The outer end of a steel arm on an indoor vehicle is an open rectangular tube: 60 × 40 mm outside, 3 mm wall, corners rounded to 5 mm, cut square. It sits about 270 mm above the floor, where people brush past. Close it, so that there is no sharp edge and no dirt gets in. The arm is welded and then painted as one piece.

Nothing else touches this end, and the part carries no load beyond knocks. There is room beyond the tube for 10 mm. We need 150 a year.

The arm is a weldment already, so a flat steel plate welded over the opening is the simplest closure and is painted with the rest. A plastic plug would have to go in after painting and could be knocked out.

The plate is 59 × 39 mm with 4.5 mm corners, which puts its edge 0.5 mm inside the tube's all round. The weld has a small step to lie in, and the plate never stands proud if it is placed slightly off. It still covers 2.5 mm of the 3 mm wall.

Thickness is 3 mm, the same as the tube, so both sides of the joint take the same welding heat. It is laser cut from S235, with no holes or bends.

The edge round the plate's outer face is rounded to 1 mm all round, with a grinder after welding and before the arm is painted. Left square from the laser, it would be sharp just where people brush past, and the weld's seam lies 3 mm behind it.

CAD program (CadQuery, mm):

```python
"""Arm cap."""

import cadquery as cq

ARM_H = 40
ARM_W = 60
ARM_WALL = 3


cap = (
    cq.Workplane("XY")
    .rect(ARM_H - 1, ARM_W - 1)
    .extrude(ARM_WALL)
    .edges("|Z")
    .fillet(4.5)
    .faces(">Z")
    .edges()
    .fillet(1)  # the outer edge, ground after welding
)

result = cap
```
